Rain running over a garden robot must not get in under its keypad housing. Design the seal between that housing and the kerb it fits over.

Datum: centre line, rear axle, ground; in mm.
- The kerb's outside at height 189 is 81.4 wide and runs from 99.8 to 212.2 ahead, with corners of 11.2. It leans in by 1° going up.
- The kerb stands 5 above the top cover, which surrounds it with a gap of 0.5 at the front and 1 at the rear.
- The cover's top is level at 210.5 as far as 50 ahead, bends down on a radius of 700 to 140 ahead, then falls at 7.3°.
- The housing slides down over the kerb. Its inner wall ends up 1.6 outside the kerb, with the same lean.
- The seal must stay in place while the housing is fitted by hand.
- Outdoor life, sun, −20 to 60 °C. 4,000 a year.

The gap to close is 1.6 mm wide and runs round a kerb whose foot slopes and curves. A flat ring would need a flat seat, so I make a standing band that is squeezed sideways. Height errors between housing and cover then don't change the squeeze.

The band is moulded 2 mm thick. Its inside is 3 % shorter and narrower than the kerb, 109 x 79 mm at height 189, so that it holds itself there during assembly: the kerb stretches it by 11 mm to a girth of 367 mm. An inside only 0.1 mm smaller on each side would stretch it by 0.6 mm, or 0.2 %, while moulded rubber varies by 0.5 % or more, so a band could come out loose. Stretched onto the kerb it is 1.97 mm thick, and the gap presses it by 19 %. Its lower edge is moulded to the cover's curve, shortened alike, and stands on the cover, bridging the gap round the kerb. It rises 4 mm, which leaves the kerb 1 mm higher.

The housing comes down over the outer top edge and could drag or roll the band, so that edge is rounded by 1.2 mm.

EPDM stands weather and ozone. The curved lower edge can't be cut from sheet or cord, so the band is pressed in a mould.

The model, in CadQuery, shows the band as moulded, before it is stretched:

```python
"""Pod seal. A band that is stretched round the kerb and stands on the cover; the pod slides over its rounded edge."""

import math
import cadquery as cq

DRAFT = math.tan(math.radians(1))  # on walls
CROWN = [(2, 210.5, 110), (95, 210.5, 700), (262, 189, 400)]  # ahead, height, radius
POD = [(44.5, 96, 15), (44.5, 216, 15)]
POD_Z = 222
SEAT_Z = 191
KERB_IN = 3.9
POD_SEAL_T, POD_SEAL_H = 2, 4  # squeezed to 1.6 between kerb and pod
POD_SEAL_FREE = 0.97  # the unstretched band's inside, as a share of the kerb's outside
SIDE = cq.Plane((0, 0, 0), (0, -1, 0), (-1, 0, 0))  # sketches on it are (ahead, height)
MIDDLE = (POD[0][1] + POD[1][1]) / 2

# The band's inside before it is stretched, from the kerb's outside
inset = KERB_IN - 0.1
width = 2 * (POD[0][0] - inset) * POD_SEAL_FREE
length = (POD[1][1] - POD[0][1] - 2 * inset) * POD_SEAL_FREE
corner = (POD[0][2] - inset) * POD_SEAL_FREE


def plan(outset):
    """A level sketch of the band's inside, moved outward."""
    return cq.Sketch().rect(width + 2 * outset, length + 2 * outset).vertices().fillet(corner + outset)


def walls(outset):
    """A drafted prism from under the seat, where it has that outset, narrowing toward the pod's top."""
    z0 = SEAT_Z - 2
    height = POD_Z - z0
    upper = plan(outset - height * DRAFT).moved(cq.Location(cq.Vector(0, 0, height)))
    return (
        cq.Workplane("XY", origin=(0, -MIDDLE, z0))
        .placeSketch(plan(outset), upper)
        .loft(ruled=True)
    )


def shortened(ahead):
    """Where a place along the kerb lies on the unstretched band, which shortens toward its middle."""
    return MIDDLE + (ahead - MIDDLE) * POD_SEAL_FREE


def under_crown(depth):
    """All that lies more than depth under the cover's top face, shortened like the band."""
    (rear, top, _), (bend, _, radius), (front, low, _) = CROWN
    rear, bend, front = shortened(rear), shortened(bend), shortened(front)
    # Heights stay, so a shallow bend's radius shrinks with the square of its length
    radius *= POD_SEAL_FREE ** 2
    slope = math.atan2(top - low, front - bend)
    start = bend - radius * math.tan(slope / 2)

    def on_bend(angle):
        return (
            start + (radius - depth) * math.sin(angle),
            top - radius + (radius - depth) * math.cos(angle),
        )

    end = (front - depth * math.sin(slope), low - depth * math.cos(slope))
    return (
        cq.Workplane(SIDE)
        .moveTo(rear, 100)
        .lineTo(rear, top - depth)
        .lineTo(*on_bend(0))
        .threePointArc(on_bend(slope / 2), on_bend(slope))
        .lineTo(*end)
        .lineTo(end[0], 100)
        .close()
        .extrude(170, both=True)
    )


seal = walls(POD_SEAL_T).intersect(under_crown(-POD_SEAL_H))
# The top's rim, without the line across the top where its bend ends
seal = (
    seal.edges()
    .filter(lambda edge: edge.BoundingBox().zmin > SEAT_Z and edge.Length() < width)
    .fillet(1.2)
)
seal = seal.cut(under_crown(0)).cut(walls(0))

result = seal
```
